- Lifts one corner of a four-rotor aircraft, turning anticlockwise seen from above.
- Lift wanted: 7.7 N for minutes, 25 N for seconds at 21,500 rpm. The motor gives 0.31 N m at its peak.
- Neighbouring rotor shafts are 233 mm apart; keep the diameter under 200 mm.
- It stands on a flat seat 13 mm across. A 4.98 mm shank passes through it, smooth for the first 5.5 mm, then M5.
- A flange nut 7.1 mm high clamps it. The shaft ends 15.5 mm above the seat.
- Must run true, and be cheap enough to replace after a strike in grass or grit.
- 4,000 a year, plus spares.

Polycarbonate suits a blade that will hit things: it is tough and moulds to a repeatable shape. Volume and spares justify a mould.

Three blades reach 177.8 mm across, which leaves 55 mm to the next disc. The chord is widest near half radius, 18.1 mm. The outer blade is set for 89 mm of advance a turn, so its angle falls from about 17° at 45 mm radius to 10° at 75 mm. I estimate 24 N and 0.32 N m at full speed: slightly short on lift and over on torque, to be tested.

Thicknesses are measured along the shaft. Blades thin from about 3.1 mm where they leave the hub to 1.1 mm at the tip. The nose is round, and behind it only the last 0.8 mm is thinner than 0.9 mm, down to a 0.4 mm trailing edge, so the mould still fills.

The hub is 14 mm across and 8 mm high, which leaves the nut its full thread. Six pockets from below break up its thick wall. The 5 mm bore is reamed to centre on the shank. The hub narrows upward by 0.5° a side, to leave the upper mould half. Under each blade the lower half forms its wall and draws down, and the same taper would be an undercut of up to 0.06 mm. So those three stretches taper the other way, 0.5° inward toward the seat. There they lie 0.14 mm inside the rest, 6.86 mm from the axis, which still covers the seat's 6.5 mm.

The part in CadQuery (millimetres):

```python
"""Propeller CCW."""

from math import radians, sqrt, tan
import cadquery as cq

SHAFT_D = 5
BLADES, HUB_D, HUB_H, HUB_BORE, DRAFT = 3, 14, 8, SHAFT_D, 1
HUB_POCKET_D, HUB_POCKET_AT, HUB_POCKET_L = 2, 4.7, 5.5
RECESS_HALF = 5.2  # half its width at the seat; it narrows upward, so that the mould's halves shut without rubbing
BLADE_WALL, TAPER_L, TRAILING_EDGE, CAMBER = 0.9, 0.8, 0.4, 0.04  # the least wall that the mould fills, and its taper to the edge
AEROFOIL = [(0.15, 0.75), (0.3, 1), (0.55, 0.92), (0.75, 0.6)]  # share of the chord, and of the thickness over that wall
BLADE = [  # radius, leading edge y and z, trailing edge y and z, thickness
    (4, 4.5, 6.9, -4.5, 1.2, 3.4), (10, 4.8, 7.2, -5.6, 0.8, 2.8), (17, 5.6, 7.4, -7.3, 0.7, 2.2),
    (25, 6.4, 7.4, -8.8, 0.7, 1.9), (35, 7, 7.2, -9.8, 0.9, 1.7), (45, 7.4, 7, -9.9, 1.6, 1.6),
    (55, 7.4, 6.8, -9, 2.6, 1.5), (65, 6.9, 6.6, -7.6, 3.4, 1.5), (75, 6, 6.4, -5.9, 4.2, 1.5),
    (82, 4.7, 6.2, -4.8, 4.6, 1.5), (86, 2.2, 6, -4.4, 4.9, 1.4), (88.8, -2.6, 5.5, -4.3, 5.2, 1.1)]


def mean_line(row, s):
    """The blade's camber line at one radius; s runs from the leading edge (0) to the trailing edge (1)."""
    r, y0, z0, y1, z1, _ = row
    return cq.Vector(r, y0 + (y1 - y0) * s, z0 + (z1 - z0) * s + 4 * CAMBER * (y0 - y1) * s * (1 - s))


def aerofoil(row):
    """A round nose, and a tail that tapers to the thin trailing edge."""
    chord, thick = row[1] - row[3], row[5]
    nose, tail = min(BLADE_WALL / 2 / chord, 0.08), min(TAPER_L / chord, 0.15)
    stations = [(0.3 * nose, 0.7 * BLADE_WALL), (nose, BLADE_WALL + 0.2 * (thick - BLADE_WALL)),
                *((s, BLADE_WALL + k * (thick - BLADE_WALL)) for s, k in AEROFOIL), (1 - tail, BLADE_WALL), (1, TRAILING_EDGE)]
    upper, lower = ([mean_line(row, s) + cq.Vector(0, 0, side * t / 2) for s, t in stations] for side in (1, -1))
    steps = [sqrt(s) for s, _ in stations]
    skin = cq.Edge.makeSpline([*reversed(upper), mean_line(row, 0), *lower], parameters=[*(-t for t in reversed(steps)), 0, *steps])
    return cq.Wire.assembleEdges([skin, cq.Edge.makeLine(lower[-1], upper[-1])])


lean = HUB_H * tan(radians(DRAFT / 2))
blade = cq.Solid.makeLoft([aerofoil(row) for row in BLADE])
lead, trail = (mean_line(BLADE[0], s) for s in (-0.03, 1.03))  # just past the blade's edges
# under a blade the lower mould half forms the hub's wall, so it tapers inward toward the seat
recess = (
    cq.Workplane("YZ")
    .polyline([(lead.y, lead.z), (trail.y, trail.z), (-RECESS_HALF, 0), (RECESS_HALF, 0)])
    .close()
    .extrude(HUB_D)
    .cut(cq.Workplane(obj=cq.Solid.makeCone(HUB_D / 2 - 2 * lean, HUB_D / 2 - lean, HUB_H)))
)
pocket = cq.Solid.makeCone(HUB_POCKET_D / 2, HUB_POCKET_D / 2 - lean, HUB_POCKET_L)

around = cq.Workplane("XY").polarArray(0, 0, 360, BLADES)
propeller = (
    cq.Workplane(obj=cq.Solid.makeCone(HUB_D / 2, HUB_D / 2 - lean, HUB_H))
    .cut(around.eachpoint(lambda loc: recess.val().moved(loc)))
    .union(around.eachpoint(lambda loc: blade.moved(loc)))
    .cut(cq.Workplane("XY").circle(HUB_BORE / 2).extrude(HUB_H))
    .cut(
        cq.Workplane("XY")
        .polarArray(HUB_POCKET_AT, 0, 360, 2 * BLADES)
        .eachpoint(lambda loc: pocket.moved(loc))
    )
)

result = propeller
```
